A floor-standing robot needs 300 links a year to carry its forearm from the shoulder, in workshop dust and oil. From the shoulder axis and its gearbox's output face, that gearbox offers a Ø244 spigot with twelve M12 threads on Ø200, and the elbow gearbox, 870 mm up in the same plane, a Ø204 spigot with nine on Ø168; each has a 10 mm dowel, 72 and 60 mm off its axis, and behind the plane a Ø356 housing comes within 70 mm at the shoulder and a Ø294 one within 42 mm at the elbow. Inside these housings the gearboxes' own cases, Ø268 and Ø226, come within 14 mm, and at the shoulder the heads of the case's bolts, out to Ø310, within 60 mm. In the robot's zero pose, in which the link leans back 40°, a 6 mm mastering pin locks each joint. Measured from the link's own centre line, it passes through a hole in the housing 170 mm below the shoulder axis, 10° to the front, and one 156 mm below the elbow's, 5° to the rear; the lug round the latter comes within 38 mm of the plane. The link bends under 8.1 kN m at peak, takes end-stop blows of 120 kN on its front edge 155 mm up and its rear edge 247 mm up, and of 60 kN at 697 mm (front) and 614 mm (rear), and leads a 33 mm cable bundle inside between 290 and 600 mm up.

The link must be stiff, hollow for the cables and tough under blows, so it is a cored box in ductile iron. At 300 a year a sand pattern pays.

Walls are 12 mm. At the waist the box is about 202 × 90 mm, with a section modulus of some 305 cm³, so 8.1 kN m gives 27 MPa. The hardest blow, 120 kN at 247 mm, bends it under 30 kN m at most, which gives 97 MPa; even a soft ductile iron yields only at some 250 MPa. The edges are about twice as thick where three of the stops land; the fourth strikes beside the shoulder hub.

The inner face lies 67 mm behind the plane at the shoulder and sweeps out to 34 mm at the elbow, which clears the two housings by 3 and 8 mm, and the elbow's pin lug by 4 mm. Recesses round the gearboxes clear their cases by 4 mm. Bolts go in from the outside through webs 26 mm thick, so the link can be fitted with both gearboxes in place.

Each pilot alone centres its joint. The dowel stands in a slot that points at the pilot's centre, so it sets only the angle. Two windows of 90 × 120 mm let the cables in and out, and also carry the core.

The model, in CadQuery:

```python
"""Lower arm, drawn upright: Z runs up from the shoulder axis, X to the front and Y outward; both gearboxes' output faces lie at Y = 180."""

import math
import cadquery as cq

ARM_LENGTH = 870
LEAN, RISE = 40, 35  # in the robot's zero pose, the lower arm leans back from upright, the forearm rises from level
STOCK, DRAFT = 3, 1.2  # on the cast faces that are machined; degrees on those that are drawn from the sand
ARM_HUB_R, ARM_HEAD_R, ARM_IN, ARM_IN_TOP, ARM_OUT, ARM_PARTING = 172, 127, 113, 146, 236, 180
ARM_WIDTHS = [(146, 100), (122, 180), (107, 260), (102, 350), (101, 520), (105, 690), (113, 770)]  # half width, station
ARM_WALL, OUTPUT_Y, ARM_WEB, ARM_PAD = 12, 180, 206, 237
HUB_COVERS = {"shoulder": (0, 300, 282, 264), "elbow": (ARM_LENGTH, 232, 216, 200)}  # station, outside, screws, opening
WINDOWS, WINDOW, WINDOW_COVER, WINDOW_SCREWS = (290, 600), (90, 120), (130, 160), (108, 132)
ARM_GUIDES = (185, 705)
INNER_PADS, FLANK_PADS, FLANK_PAD = ((-2, 119, 430), (-34, 100, 230)), ((698, 52), (601, 80)), (-103, 26, 150, 186)  # middles of the faces; station and length; middle and width in X, from and to in Y
ARM_EARTH, ARM_EYE = (82, ARM_PAD, 262), (0, 193, ARM_LENGTH + ARM_HEAD_R + 2)
GUIDE_WIDTH = 64
GUIDE_FOOT = 30
GUIDE_SCREWS = 40
MASTER_D = 6
SHOULDER_MASTER = (170, -80)
ELBOW_MASTER = 156
LINK_DOWEL = (10, 24)
SLOT_LENGTH, SLOT_PLAY, SLOT_LEAD = 12, 0.05, 0.3  # along the slot; across it; chamfer of the mouth
SHOULDER_RV = {"body_d": 268, "out_d": 244, "out_circle": 200, "out_angles": [a + b for a in (60, 180, 300) for b in (-24, -8, 8, 24)], "dowel": (144, 60)}
ELBOW_RV = {"body_d": 226, "out_d": 204, "out_circle": 168, "out_angles": [a + b for a in (60, 180, 300) for b in (-16, 0, 16)], "dowel": (120, 60)}
PORT_D, PORT_PITCH, PORT_THREAD, PORT_PASSAGE = 10, 1, 12, 8
PITCH = {6: 1, 12: 1.75}
CLEAR = {12: 13.5}
SINK = {12: 20}
DRILL_POINT = 140
WAYS = {"+Y": (0, 1, 0), "-Y": (0, -1, 0), "+Z": (0, 0, 1)}


def cos(degrees):
    return math.cos(math.radians(degrees))


def sin(degrees):
    return math.sin(math.radians(degrees))


def spaced(count, first=0):
    return [first + 360 * k / count for k in range(count)]


def ring(y, d, angles, z=0):
    """Points of a bolt circle."""
    return [(d / 2 * cos(a), y, z + d / 2 * sin(a)) for a in angles]


def corners(width, height, r=0, at=(0, 0)):
    return [(at[0] + su * width / 2, at[1] + sv * height / 2, r) for su, sv in ((1, 1), (-1, 1), (-1, -1), (1, -1))]


def outline(points):
    """A sketch through corners (u, v) or (u, v, radius)."""
    flat = [p[:2] for p in points]
    sketch = cq.Sketch().polygon([*flat, flat[0]])
    for p in points:
        if len(p) > 2 and p[2]:
            sketch = sketch.reset().vertices(cq.selectors.NearestToPointSelector((p[0], p[1], 0))).fillet(p[2])
    return sketch.reset()


def slab(start, end, points, draft=0, edge=0):
    """Extrudes an outline of (x, z) corners from start to end along Y; it narrows by draft, and its far edge is rounded."""
    prism = cq.Workplane("XZ", origin=(0, start, 0)).placeSketch(outline(points)).extrude(start - end, taper=draft)
    if edge:
        prism = prism.faces(">Y" if end > start else "<Y").edges().fillet(edge)
    return prism


def parted(parting, ends, points, edge=0):
    """A block that is drafted both ways from the parting of its mould."""
    low, high = [slab(parting, end, points, DRAFT, edge) for end in ends]
    return low.union(high)


def lean(depth):
    """What the draft takes over a depth."""
    return round(depth * math.tan(math.radians(DRAFT)), 1)


def turned(profile, at=(0, 0)):
    """Revolves a profile of (radius, y) corners about an axis along Y."""
    return cq.Workplane("XY", origin=(at[0], 0, at[1])).placeSketch(outline(profile)).revolve(360, (0, 0, 0), (0, 1, 0))


def drum(start, end, d, at=(0, 0), edge=0):
    return turned([(0, start), (d / 2, start), (d / 2, end, edge), (0, end)], at)


def holes(up, points, d, depth, kind="drill", rise=0, fine=0):
    """Tools for holes; kind: drill, flat, tap or ream; rise: metal above the points; fine: a fine pitch."""
    drill, deep = d, depth
    if kind == "tap":
        pitch = fine or PITCH[d]
        drill, deep = round(d - pitch, 2), depth + 2 * pitch
    elif kind == "ream":
        drill, deep = d - 0.3, depth + 1
    tip = 0 if kind == "flat" else drill / 2 / math.tan(math.radians(DRILL_POINT / 2))
    below = [(drill / 2, -depth), (drill / 2, -deep)] if drill != d else []
    profile = [(0, rise + 0.5), (d / 2, rise + 0.5), (d / 2, -depth), *below, (0, -deep - tip)]
    tool = cq.Workplane("XZ").polyline(profile).close().revolve(360, (0, 0, 0), (0, 1, 0)).val()
    places = [cq.Plane(origin=p, xDir=(1, 0, 0), normal=WAYS[up]).location for p in points]
    return cq.Workplane(obj=cq.Compound.makeCompound([tool.moved(place) for place in places]))


def tapped(up, points, size, reach):
    """Holes for screws that enter by reach."""
    return holes(up, points, size, reach + 2 * PITCH[size], "tap")


def dowel_slot(unit, z):
    """A slot in an output face that points at the centre; it takes half the dowel's length."""
    d, depth = LINK_DOWEL[0], LINK_DOWEL[1] / 2 + 1
    circle, angle = unit["dowel"]
    x, z = circle / 2 * cos(angle), z - circle / 2 * sin(angle)
    slot = cq.Workplane("XZ", origin=(x, OUTPUT_Y + depth, z)).slot2D(SLOT_LENGTH, d + SLOT_PLAY, -angle).extrude(depth - SLOT_LEAD)
    mouth = cq.Workplane("XZ", origin=(x, OUTPUT_Y + SLOT_LEAD, z)).slot2D(SLOT_LENGTH, d + SLOT_PLAY, -angle).extrude(2 * SLOT_LEAD, taper=-45)
    return slot, mouth


def arm_outline(y, inset):
    """The lower arm seen along its axes: two hubs and the waisted flanks between them."""
    low, high, leave, meet = ARM_HUB_R - inset, ARM_HEAD_R - inset, 19, -10
    flank = [(low * cos(leave), low * sin(leave)), *[(w - inset, z) for w, z in ARM_WIDTHS], (high * cos(meet), ARM_LENGTH + high * sin(meet))]
    sides = [cq.Edge.makeSpline([cq.Vector(s * x, y, z) for x, z in flank], [cq.Vector(-s * sin(a), 0, cos(a)) for a in (leave, meet)]) for s in (1, -1)]
    ends = [cq.Edge.makeThreePointArc(cq.Vector(x, y, z), cq.Vector(0, y, crown), cq.Vector(-x, y, z))
            for (x, z), crown in ((flank[0], -low), (flank[-1], ARM_LENGTH + high))]
    return cq.Wire.assembleEdges([*sides, *ends])


def arm_inner_face(offset):
    """All that lies inboard of the arm's inner face, which sweeps outward to pass the elbow housing."""
    low, high = ARM_IN + offset, ARM_IN_TOP + offset
    return (
        cq.Workplane("YZ", origin=(-200, 0, 0))
        .moveTo(low, 215)
        .spline([(high, 620)], tangents=[(0, 1), (0, 1)], includeCurrent=True)
        .lineTo(high, 1100)
        .lineTo(60, 1100)
        .lineTo(60, -200)
        .lineTo(low, -200)
        .close()
        .extrude(400)
    )


ARM_ROOM = (185, 735)
ARM_MASTERS = [*ring(ARM_IN, 2 * SHOULDER_MASTER[0], [SHOULDER_MASTER[1]]), *ring(ARM_IN_TOP, 2 * ELBOW_MASTER, [RISE - LEAN - 90], ARM_LENGTH)]


def arm_room():
    """The hollow between the reducers, with its windows."""
    room = cq.Workplane(obj=cq.Solid.extrudeLinear(arm_outline(ARM_IN, ARM_WALL), [], cq.Vector(0, ARM_OUT - ARM_WALL - ARM_IN, 0)))
    room = room.cut(arm_inner_face(ARM_WALL))
    room = room.intersect(slab(100, 250, corners(400, ARM_ROOM[1] - ARM_ROOM[0], at=(0, sum(ARM_ROOM) / 2))))
    room = room.cut(drum(ARM_IN_TOP, ARM_IN_TOP + 24, 30, ARM_MASTERS[1][::2], edge=5))
    for flank in ([(-140, 170), (-97, 170), (-80, 270), (-80, 290), (-100, 330), (-140, 330)], [(-140, 540), (-95, 540), (-81, 570), (-83, 660), (-100, 690), (-140, 690)],
                  [(140, 645), (97, 645), (84, 672), (86, 745), (140, 745)]):
        room = room.cut(slab(100, 250, flank))  # the wall is twice as thick where three of the end stops land
    room = room.cut(drum(ARM_OUT, ARM_OUT - ARM_WALL - 6, 36, ARM_EARTH[::2], edge=3))
    for z in WINDOWS:
        room = room.union(slab(200, 250, corners(*WINDOW, 25, (0, z))))
    return room


def arm_casting():
    loft = cq.Solid.makeLoft([arm_outline(y, lean(abs(y - ARM_PARTING))) for y in (ARM_IN - 5, ARM_PARTING, ARM_OUT)], True)
    arm = cq.Workplane(obj=loft).cut(arm_inner_face(0)).faces(">Y").edges().fillet(8)
    # pads on the inner face; on the flanks, two of which meet the elbow's end stops; and the lug for the mastering pin
    upper, lower = INNER_PADS
    arm = arm.union(slab(ARM_IN_TOP, upper[1], corners(70, 40, 10, upper[::2]), draft=5, edge=3))
    arm = arm.union(slab(ARM_IN + 10, lower[1], corners(60, 39, 4, lower[::2]), draft=3, edge=2))
    for z, length in FLANK_PADS:
        arm = arm.union(parted(ARM_PARTING, FLANK_PAD[2:], corners(FLANK_PAD[1], length, 3, (FLANK_PAD[0], z)), edge=2))
    arm = arm.union(parted(ARM_PARTING, (150, 188), [(95, 672), (117, 672, 3), (109.5, 726, 3), (95, 726)], edge=2))
    lug = [(r * cos(a + SHOULDER_MASTER[1]), r * sin(a + SHOULDER_MASTER[1]), 3) for r, a in ((160, 6), (183, 6), (183, -6), (160, -6))]
    arm = arm.union(slab(ARM_PARTING - 35, ARM_IN, lug, DRAFT, edge=2))
    arm = arm.union(parted(ARM_PARTING, (172, 214), corners(34, 12, 3, (0, ARM_EYE[2] - 6)), edge=2))  # for an eye bolt
    arm = arm.union(slab(ARM_OUT - 2, ARM_PAD + STOCK, corners(24, 24, 10, ARM_EARTH[::2]), draft=5))
    # seats of covers and cable guides
    for z, outside, _, _ in HUB_COVERS.values():
        arm = arm.union(turned([(0, ARM_OUT - 2), (outside / 2 + 2, ARM_OUT - 2), (outside / 2, ARM_PAD + STOCK), (0, ARM_PAD + STOCK)], (0, z)))
    for z, guide in zip(WINDOWS, ARM_GUIDES):
        arm = arm.union(slab(ARM_OUT - 2, ARM_PAD + STOCK, corners(WINDOW_COVER[0] + 4, WINDOW_COVER[1] + 4, 22, (0, z)), draft=5))
        arm = arm.union(slab(ARM_OUT - 2, ARM_PAD + STOCK, corners(GUIDE_WIDTH + 6, 50, 8, (0, guide + math.copysign(10, guide - z))), draft=5))
    # the hollow, its windows, and the rooms of the reducers
    arm = arm.cut(arm_room())
    for (z, _, _, opening), unit, mouth in zip(HUB_COVERS.values(), (SHOULDER_RV, ELBOW_RV), ([(161, 105), (160, 125, 3), (139, 125, 3)], [(118, 140)])):
        body_r, out_r = unit["body_d"] / 2, unit["out_d"] / 2
        arm = arm.cut(turned([(0, mouth[0][1]), *mouth, (body_r + 4, OUTPUT_Y - 10, 2), (out_r - 4, OUTPUT_Y - 10), (out_r - 4.3, OUTPUT_Y - STOCK),
                              (32, OUTPUT_Y - STOCK), (30, OUTPUT_Y + 12, 4), (0, OUTPUT_Y + 12)], (0, z)))
        arm = arm.cut(turned([(0, ARM_WEB + 2), (opening / 2 - 1.5, ARM_WEB + 2, 4), (opening / 2, 250), (0, 250)], (0, z)))
    return arm


def arm_bolts(unit, z):
    return ring(ARM_WEB, unit["out_circle"], unit["out_angles"], z)


def hub_cover_screws(hub):
    z, _, circle, _ = HUB_COVERS[hub]
    return ring(ARM_PAD, circle, spaced(6), z)


ARM_WINDOW_SCREWS = [(u, ARM_PAD, v) for z in WINDOWS for u, v, _ in corners(*WINDOW_SCREWS, at=(0, z))]
ARM_GUIDE_SCREWS = [(u, ARM_PAD, z + side * (GUIDE_FOOT - 10)) for z, side in zip(ARM_GUIDES, (-1, 1)) for u in (-GUIDE_SCREWS / 2, GUIDE_SCREWS / 2)]
ARM_COVER_SCREWS = hub_cover_screws("shoulder") + hub_cover_screws("elbow") + ARM_WINDOW_SCREWS + ARM_GUIDE_SCREWS
ARM_PLUGS = [(0, ARM_WEB + 2, z) for z in (0, ARM_LENGTH)]
ARM_BOLTS = arm_bolts(SHOULDER_RV, 0) + arm_bolts(ELBOW_RV, ARM_LENGTH)

arm = arm_casting()

# Hub cover faces, window and guide faces
for z, outside, _, _ in HUB_COVERS.values():
    arm = arm.cut(drum(ARM_PAD, ARM_PAD + 6, outside + 16, (0, z)))
for z, guide in zip(WINDOWS, ARM_GUIDES):
    arm = arm.cut(slab(ARM_PAD, ARM_PAD + 6, corners(210, 260, 10, (0, (3 * z + guide) / 4))))

# Output bolts, with their counterbores
arm = arm.cut(holes("+Y", ARM_BOLTS, SINK[12], 0, "flat", rise=6))
arm = arm.cut(holes("+Y", ARM_BOLTS, CLEAR[12], ARM_WEB - OUTPUT_Y + 1))

# Cover screws, earth screw and eye bolt
arm = arm.cut(tapped("+Y", ARM_COVER_SCREWS, 6, 9))
arm = arm.cut(tapped("+Y", [ARM_EARTH], 6, 8.5))
arm = arm.cut(tapped("+Z", [ARM_EYE], 12, 18))

# Grease ports for taper plugs, each with its passage to a gear room: shoulder reducer, elbow reducer
arm = arm.cut(holes("+Y", ARM_PLUGS, PORT_PASSAGE, 18))
arm = arm.cut(holes("+Y", ARM_PLUGS, PORT_D, PORT_THREAD, "tap", fine=PORT_PITCH))

# Shoulder and elbow outputs, with chamfered mouths, and their dowel slots
for unit, z in ((SHOULDER_RV, 0), (ELBOW_RV, ARM_LENGTH)):
    r = unit["out_d"] / 2
    arm = arm.cut(turned([(0, OUTPUT_Y), (r, OUTPUT_Y), (r, OUTPUT_Y - 9.2), (r + 0.8, OUTPUT_Y - 10), (r, OUTPUT_Y - 10.01), (r, OUTPUT_Y - 14), (0, OUTPUT_Y - 14)], (0, z)))
    for tool in dowel_slot(unit, z):
        arm = arm.cut(tool)

# Mastering pins
arm = arm.cut(holes("-Y", ARM_MASTERS, MASTER_D, 12 + 1, "ream"))

result = arm
```
